The thin plastic roof of a delivery robot has a stop button on top, and people lean there. One support stands 50 mm behind the button and another 50 mm ahead of it; this is the rear one. Y is sideways from the middle, Z up from the ground.

- Below: a 2 mm aluminium plate, top at Z 745, itself carried by walls at Y -237 and Y 249.
- Above: the roof's 3 mm ASA underside, about Z 878 in the middle and falling in a curve to about Z 848 at Y ±256.
- A router 30 mm tall and cables up to Z 780 pass below, within Y ±200.
- Load: half of a 300 N push.
- The roof lifts off with its support attached.
- Dry, -20 to 40 °C. 100 a year.

The upper edge has to follow a curved roof, and a CNC mill cuts that curve as cheaply as a straight line. A laser won't do: it melts and chars ABS this thick, and the fumes hold hydrogen cyanide. I use 8 mm ABS sheet: it bonds well to ASA, moves with it in heat, and gives the adhesive an 8 mm land. The edge is cut to the lower of the two curves at the rib's faces, so it never holds the roof up on one corner.

An arch 460 mm wide and 55 mm high clears router and cables. It leaves two feet, each 26 mm wide, from Y 230 to 256 on either side, so both stand over a wall and the thin plate isn't bent.

Over the arch some 78 mm of depth remains. A push of 150 N across 460 mm gives 17 N m and about 2 MPa; the rib is there for stiffness. It is bonded only to the roof and lifts off with it.

CAD program (build123d, mm):

```python
"""Roof rib B."""

import math
from functools import cache
from build123d import *

WALL = 3
SEAM_X = 231
ROOF_PLAN = (50, 970, 300, 1120, 150, 4000, 50)
BAND_Z = 740
ROOF_Z = 797
ROOF_ROWS = [  # rings of the roof from the rim to the crown: front x, rear x, half width, z in front, z behind
    (49, 971, 301, 787, 787), (50.5, 969.5, 299.5, 802, 802), (52, 968, 298, 817, 817), (60, 963, 293, 827, 838), (82, 951, 277, 838, 855),
    (130, 905, 232, 854, 860), (195, 770, 168, 872, 867), (275, 540, 92, 882, 880), (356, 388, 14, 883, 883)]
BOSS_X = 374
BOSS_Z = 896
BOSS_R = 34
BOSS_FOOT = 58
ROOF_RIBS, ROOF_RIB_T, ROOF_RIB_Y, ROOF_RIB_ARCH = dict(zip("ABCDE", (BOSS_X - 50, BOSS_X + 50, 555, 700, 830))), 8, 256, (460, 55)  # the arch under them: span and height
SHEET = 2
TOP_Z = BAND_Z + WALL
HANDS = (-1, 1)  # left, right


def cos(degrees):
    return math.cos(math.radians(degrees))


def tan(degrees):
    return math.tan(math.radians(degrees))


def plan(form, inset=0.0, z=0.0, toe=0.0):
    """An outline seen from above, with bowed ends and round corners, drawn in by inset. With toe its sides close toward the front."""
    front, rear, half, bow, corner, back_bow, tail = form
    a, b = front, rear
    for _ in range(4):
        ya, yb = (half - inset / cos(toe) + (x - SEAM_X) * tan(toe) for x in (a, b))
        a = front + bow - math.sqrt((bow - inset) ** 2 - ya * ya)
        b = rear - back_bow + math.sqrt((back_bow - inset) ** 2 - yb * yb)
    with BuildSketch(Plane.XY.offset(z)) as outline:
        with BuildLine():
            ThreePointArc((a, ya), (front + inset, 0), (a, -ya))
            Line((a, -ya), (b, -yb))
            ThreePointArc((b, -yb), (rear - inset, 0), (b, yb))
            Line((b, yb), (a, ya))
        make_face()
        fillet(outline.vertices().sort_by(Axis.X)[:2], corner - inset)
        if tail > inset:
            fillet(outline.vertices().sort_by(Axis.X)[-2:], tail - inset)
    return outline.sketch


@cache
def roof_body(wall):
    """The roof as a solid, or with a wall the room under it."""
    front, rear, half = ROOF_PLAN[:3]
    rim = [e.position_at(k / n) for e in plan(ROOF_PLAN).wire().order_edges() for n in [2 * max(3, round(e.length / 90))] for k in range(n)]
    rows = ROOF_ROWS
    for _ in range(2):  # cutting the corners twice gives a fair run of rings
        rows = [rows[0], *(tuple(u + (v - u) * t for u, v in zip(a, b)) for a, b in zip(rows, rows[1:]) for t in (0.25, 0.75)), rows[-1]]
    rows = [rows[0], *rows[3:-3], rows[-1]]
    grid = [[Vector(x0 + (x1 - x0) * s, p.Y * y / half, z0 + (z1 - z0) * s) for p in rim for s in [(p.X - front) / (rear - front)]] for x0, x1, y, z0, z1 in rows]
    rings = []
    for k, ring in enumerate(grid):
        below, above = grid[max(k - 1, 0)], grid[min(k + 1, len(grid) - 1)]
        points, ways = [], []
        for j, p in enumerate(ring):
            ahead, behind = ring[(j + 1) % len(ring)] - p, p - ring[j - 1]
            ways.append((ahead.normalized() * behind.length ** 2 + behind.normalized() * ahead.length ** 2).normalized())
            out = ways[j].cross(above[j] - below[j]).normalized()
            q = p - out * math.copysign(wall, out.Z)
            points.append(Vector(q.X, q.Y, p.Z - wall) if k in (0, len(grid) - 1) else q)
        points, ways = points + points[:1], ways + ways[:1]
        spans = [(points[j:j + 3], [ways[j] * (points[j + 1] - points[j]).length, ways[j + 2] * (points[j + 2] - points[j + 1]).length]) for j in range(0, len(ring), 2)]
        rings.append(Wire([Edge.make_spline(run, ends, parameters=[0, 1, 2], scale=False) for run, ends in spans]))
    with BuildPart() as body:
        add(Solid.make_loft(rings))
        with BuildSketch(Plane.XZ.shift_origin((BOSS_X, 0, 0))) as bell:  # the boss of the stop button
            top, r, foot = BOSS_Z - wall, BOSS_R - wall * tan(25), BOSS_FOOT - wall * tan(16)
            Polygon((0, 868 - wall), (foot + 10, 868 - wall), (foot + 10, 874 - wall), (foot - 12, 882 - wall), (r, top), (0, top), align=None)
            fillet(bell.vertices().group_by(Axis.Y)[-1].sort_by(Axis.X)[-1], 9 - wall)
            fillet(bell.vertices().group_by(Axis.Y)[2], 12 + wall)
        revolve(axis=Axis((BOSS_X, 0, 0), (0, 0, 1)))
    return body.part


x = ROOF_RIBS["B"]

foot, faces = TOP_Z + SHEET, [Plane.YZ.offset(x + h * ROOF_RIB_T / 2) for h in HANDS]
crowns = [face.to_local_coords(roof_body(WALL).intersect(Face.make_rect(2000, 2000, face))[0]) for face in faces]
with BuildPart() as rib:
    with BuildSketch(faces[0]):
        add(crowns[0])
        add(crowns[1], mode=Mode.INTERSECT)
        with Locations((0, foot)):
            Rectangle(2 * ROOF_RIB_Y, ROOF_Z - foot, align=(Align.CENTER, Align.MIN))
            Rectangle(2 * ROOF_RIB_Y, BOSS_Z - foot, align=(Align.CENTER, Align.MIN), mode=Mode.INTERSECT)
            RectangleRounded(ROOF_RIB_ARCH[0], 2 * ROOF_RIB_ARCH[1], 40, mode=Mode.SUBTRACT)
    extrude(amount=ROOF_RIB_T, dir=(1, 0, 0))

result = rib.part
```
